Each heated roller of a grill needs a chain wheel at its drive end. Zero is the food face of the wall, outward positive.

The roller is a 25 mm tube that ends at 6.2, bored 23.3 mm for a depth of 8 mm. Its PTFE bushing ends at 6.0 and is 28.6 mm across there; the wheel must bear on it. The chain is ISO 606 04C, pitch 6.35 mm, centred at 13.4, and runs straight over the top, or round the wheel at the ends of the row. On the outer side a PTFE ring, 21.3 mm bore, 24.5 mm outside and 7 mm long, fills the space to a fixed face at 22. Total float is 0.6 mm.

Equal wheels sit 38.1 mm apart, and each can shift 0.65 mm towards the next. A fixed 8 mm heater passes through the middle. The tube reaches 250 °C. A jam brings 3 N·m. One turn of the motor's 16-tooth wheel must give one turn here. Quantity: 21,000 a year.

At 21,000 a year a toothed wheel with a hub is a job for pressed and sintered stainless steel. The hub, the neck and a cross hole are machined afterwards, because pressing can't form them or hold the fit.

Sixteen teeth give the 1:1 ratio. The tips are 35.7 mm across, so neighbours stay 2.4 mm apart, and 1.1 mm with all play used up. The teeth are 2.8 mm wide and eased by 0.6 mm at both sides of the tips, to find the chain anywhere in the float.

A 23.36 mm hub presses into the tube. Its 4 mm cross hole lets the tube be staked against turning. The 28.6 mm boss bears on the bushing. Between boss and teeth the neck drops to 24.8 mm, at least 0.6 mm clear of the chain's plates. A 21 mm collar, 4 mm long beyond the teeth, carries the ring. The 16 mm bore leaves 4 mm round the heater.

The model, in FreeCAD:

```python
"""Roller sprocket. Its axis is z, outward positive; z = 0 is the inner side of the teeth, 12 mm out from the food face of the wall."""

import FreeCAD as App
import Part
from FreeCAD import Vector
from math import radians, sin

ROLLER_D = 25
ROLLER_SEAT = 23.3
ROLLER_CHAMFER = 0.3
STAKE_Z = 3
STAKE_HOLE = 4
END_PLAY = 0.2  # at each thrust face of a sprocket; a hot roller grows 2 mm toward its free end
BUSH_TIP_D = 28.6
BUSH_L = 6
CHAIN_PITCH = 6.35
TEETH, TOOTH_TIP_D, TOOTH_W, TOOTH_SEAT_R, TOOTH_EASE, TOOTH_EASE_L, SPROCKET_X = 16, 35.7, 2.8, 1.77, 0.6, 2, 12  # the tips of neighbouring rollers stay apart in all their play
HUB_D, HUB_L, HUB_LEAD, HUB_BORE = ROLLER_SEAT + 0.06, 7, 1, 16
NECK_D = 24.8
NECK_L = 3.5
COLLAR_D = 21
PITCH_R = CHAIN_PITCH / 2 / sin(radians(180 / TEETH))
BOSS_L = SPROCKET_X - BUSH_L - END_PLAY
COLLAR_L = TOOTH_W + 4


def revolved(points):
    """Solid of revolution about z from (radius, z) points."""
    profile = [Vector(r, 0, z) for r, z in points]
    face = Part.Face(Part.makePolygon(profile + profile[:1]))
    return face.revolve(Vector(0, 0, 0), Vector(0, 0, 1), 360)


def sprocket_teeth():
    """Teeth for ISO 606 04C chain, with a seating angle of 120 degrees."""
    root = PITCH_R - 2 * TOOTH_SEAT_R
    outer = root + 1.5 * CHAIN_PITCH
    half_width = CHAIN_PITCH * sin(radians(60))
    triangle = Part.makePolygon([
        Vector(root, 0, 0),
        Vector(outer, -half_width, 0),
        Vector(outer, half_width, 0),
        Vector(root, 0, 0),
    ])
    gap = Part.Face(triangle).extrude(Vector(0, 0, TOOTH_W))
    root_edge = min(gap.Edges, key=lambda edge: edge.CenterOfMass.x)
    gap = gap.makeFillet(TOOTH_SEAT_R, [root_edge])
    teeth = Part.makeCylinder(TOOTH_TIP_D / 2, TOOTH_W)
    for i in range(TEETH):
        teeth = teeth.cut(gap.rotated(Vector(0, 0, 0), Vector(0, 0, 1), i * 360 / TEETH))
    return teeth


def sprocket_wheel():
    """The teeth are eased on both sides, to find the chain anywhere in the end play."""
    tip = TOOTH_TIP_D / 2
    wheel = revolved([(0, 0), (tip - TOOTH_EASE_L, 0), (tip, TOOTH_EASE), (tip, TOOTH_W - TOOTH_EASE), (tip - TOOTH_EASE_L, TOOTH_W), (0, TOOTH_W)])
    return wheel.common(sprocket_teeth())


hub_r = HUB_D / 2
hub_end = -BOSS_L - HUB_L
hub = revolved([(0, hub_end), (hub_r - ROLLER_CHAMFER, hub_end), (hub_r, hub_end + HUB_LEAD), (hub_r, -BOSS_L), (0, -BOSS_L)])
stake_hole = Part.makeCylinder(STAKE_HOLE / 2, ROLLER_D, Vector(0, -ROLLER_D / 2, -BOSS_L - STAKE_Z), Vector(0, 1, 0))
boss = Part.makeCylinder(BUSH_TIP_D / 2, BOSS_L - NECK_L, Vector(0, 0, -BOSS_L))
neck = Part.makeCylinder(NECK_D / 2, NECK_L, Vector(0, 0, -NECK_L))
collar = Part.makeCylinder(COLLAR_D / 2, COLLAR_L)
bore = Part.makeCylinder(HUB_BORE / 2, COLLAR_L - hub_end, Vector(0, 0, hub_end))

result = (
    hub.cut(stake_hole)
    .fuse(boss)
    .fuse(neck)
    .fuse(sprocket_wheel())
    .fuse(collar)
    .cut(bore)
    .removeSplitter()
)
Part.show(result)
```
